- One of three level rails that hold a guard sheet across the back of a machine, between two columns.
- Datum: the machine's centre line, and the columns' rear faces.
- Columns: rear faces from 1,040 to 1,120 each side, with M6 rivet nuts at 1,070.
- Sheet: plastic, 2,200 wide and 4 thick, 8.3 kg. It is fixed at 330 and 990 each side with M6 x 20 screws from behind, and comes off for service.
- The screws need rivet nuts that reach 14 into whatever holds them.
- Load: a third of the sheet's weight.
- Visible; indoors.
- 120 a year.

The rail spans 2,140 mm between its screws but carries only 27 N of sheet. A 30 x 30 x 2 mm aluminium tube weighs 1.3 kg and sags about 2.5 mm under both weights. It is sawn to 2,200 mm, the sheet's width, drilled and anodised black, so it needs neither welding nor paint.

The 30 mm depth has a second use. The rivet nuts for the sheet sit in the rear wall and reach 14 mm inward, and the tube leaves 26 mm between its walls.

At each end the fixing screw clamps only the front wall. Its head goes in through a 12 mm hole in the rear wall, so tightening can't crush the tube. The sheet then covers these holes, and it can come off without loosening the rails.

CAD program (OpenSCAD, mm):

```openscad
/* Guard rail. x = 0 is the machine's centre line, the columns' rear faces lie at y = 1335, and z is up from the floor. The lowest of the three rails is drawn, with its middle at z = 1650. */

$fn = 96;
eps = 0.1;

DEPTH = 1335;
GUARD_RAIL = 30;
GUARD_RAIL_WALL = 2;
GUARD_RAIL_Z = 1650;
STAND_X = [1040, 1100];
CLEARANCE = 6.6;  // M6
ACCESS = 12;
RIVET_NUT = 6 + 3;

GUARD_RAIL_SCREWS = [-1070, 1070];
GUARD_SCREWS = [-990, -330, 330, 990];

FRONT_WALL = DEPTH;
REAR_WALL = DEPTH + GUARD_RAIL - GUARD_RAIL_WALL;


module rectangle(size, r) {
    offset(r = r) offset(delta = -r) square(size, center = true);
}

// A rectangular hollow section.
module tube(length, size, wall) {
    rotate([90, 0, 90])
        linear_extrude(length, center = true)
            difference() {
                rectangle(size, 2 * wall);
                rectangle(size - 2 * wall, wall);
            }
}

// Holes along y through the wall that begins at y.
module bores(places, d, y) {
    for (x = places)
        translate([x, y - eps, GUARD_RAIL_Z])
            rotate([-90, 0, 0])
                cylinder(d = d, h = GUARD_RAIL_WALL + 2 * eps);
}

difference() {
    translate([0, DEPTH + GUARD_RAIL / 2, GUARD_RAIL_Z])
        tube(2 * STAND_X[1], GUARD_RAIL, GUARD_RAIL_WALL);

    bores(GUARD_RAIL_SCREWS, CLEARANCE, FRONT_WALL);

    // Holes for head and key in the wall that lies over the screws.
    bores(GUARD_RAIL_SCREWS, ACCESS, REAR_WALL);

    // Holes for rivet nuts, in walls too thin to tap.
    bores(GUARD_SCREWS, RIVET_NUT, REAR_WALL);
}
```
